One bar works all four locking points of a tall enclosure door. Datum: the guide line at mid-height, on the bar's front plane.

- Guides at heights ±262.5 and ±987.5 have 10.2 mm necks and leave a 2.4 mm gap for the bar.
- Rollers at ±312.5 and ±937.5 turn on axles across the door, 14.4 mm behind the front plane. Their 4 mm rivet necks are 2 mm long and start 13 mm outboard.
- A slider takes two M4 screws at heights 62 and 82. It moves the bar 29 mm down.
- For the other hand the door is turned end for end; the same bar must serve.
- Handle screws at 0 and ±123 have 8 mm heads and must stay reachable.

Each roller is pulled 200 N toward the cabinet; the slider pushes 280 N. Room: 18.5 mm outboard, 25 inboard, 30 behind, ±1081 in height. Damp air, greased. 3,000 a year.

The rollers stand off the guide plane, so the bar is an angle: a 27 mm web runs in the guides and a flange 20.4 mm deep carries the axles. Galvanised sheet, 2 mm thick, fits the 2.4 mm gap. Laser and one fold make it.

Each roller is 50 mm from a guide, so the bar bends with 200 × 50 = 10,000 Nmm. At the roller's 4.2 mm hole, the weakest place, the section modulus is about 155 mm³, which would give 65 MPa if the bar bent straight. But nothing holds it sideways between the guides, so the angle bends askew: at the flange's free edge the modulus is in effect about 130 mm³, which gives 77 MPa, still well below the sheet's yield. 

The guide slots are 11 mm wide and run 30 mm each way from the neck. The door needs 29 mm one way for each hand, so one bar serves both. For the same reason the slider's 4.5 mm holes are repeated below the middle. Three 9 mm holes let a driver reach the handle's screws.

At 2070 mm long, the bar moves to 1064 mm from the middle, inside the door's end.

The part in build123d (millimetres):

```python
"""Locking bar."""

from math import atan2, degrees, dist, sqrt
from build123d import *

DEPTH = 26
SHEET = 1.5
PITCH = 25
STATIONS = [25 * PITCH * (n - 1.5) for n in range(4)]  # hinges and locking points stand whole pitches apart
COLLAR_T = 1
SEAT = SHEET + COLLAR_T
BAR_T, BAR_L, BAR_X, BAR_SLOT, CORNER_R, M4_HOLE = 2, 2070, (-15, 12), 11, 3, 4.5
BUSH_T = 2.8
BAR_DEPTH = SEAT + BUSH_T + 0.3
GUIDES = [s * h for s in (-1, 1) for h in (STATIONS[2] - 50, STATIONS[3] + 50)]
ACCESS_HOLE = 9
ROLLER_DEPTH = 20
RIVET_HOLE = 4.2
FIXINGS = [(0, y) for y in (-123, 0, 123)]
PIVOT, KNEE, ANCHOR, LIFT = (87.5, 13), (52, 18), (-40, 10.5), 60
POSTS = (62, 82)
LINK_L = dist(KNEE, ANCHOR)


def toggle(lift):
    """The slider's travel and the link's slope when the lever is lifted so far."""
    arm = (Vector(KNEE) - Vector(PIVOT)).rotate(Axis.Z, -lift)
    rise = PIVOT[1] + arm.Y - ANCHOR[1]
    run = sqrt(LINK_L**2 - rise**2)
    return PIVOT[0] + arm.X - ANCHOR[0] - run, degrees(atan2(rise, run))


STROKE = toggle(LIFT)[0]


def folded(points, t, r):
    """Section of a sheet, bent to the inside radius r, that lies to the left of a line through the points."""
    p = [Vector(q) for q in points]
    radii = [r + t if (b - a).cross(c - b).Z > 0 else r for a, b, c in zip(p, p[1:], p[2:])]
    with BuildSketch(mode=Mode.PRIVATE) as section:
        with BuildLine():
            FilletPolyline(points, radius=radii)
            offset(amount=t, side=Side.LEFT)
        make_face()
    return section.sketch


def bar_openings():
    with BuildSketch(mode=Mode.PRIVATE) as openings:
        with Locations([(0, y) for y in GUIDES]):
            SlotCenterToCenter(2 * round(STROKE + 1), BAR_SLOT, rotation=90)
        with Locations([(0, hand * y) for y in POSTS for hand in (1, -1)]):
            Circle(M4_HOLE / 2)
        with Locations(FIXINGS):  # the housing's screws come out through these
            Circle(ACCESS_HOLE / 2)
    return openings.sketch


with BuildPart() as bar:
    with BuildSketch(Plane.XZ):
        add(folded([(BAR_X[0], DEPTH - BAR_DEPTH), (BAR_X[0], 0), (BAR_X[1], 0)], BAR_T, BAR_T))
    extrude(amount=BAR_L / 2, both=True)
    fillet(bar.edges().group_by(SortBy.LENGTH)[0], CORNER_R)
    with BuildSketch():
        add(bar_openings())
    extrude(amount=BAR_T, mode=Mode.SUBTRACT)
    with Locations(Plane.YZ), Locations([(y, ROLLER_DEPTH - BAR_DEPTH) for y in STATIONS]):
        Hole(RIVET_HOLE / 2)

result = bar.part
```
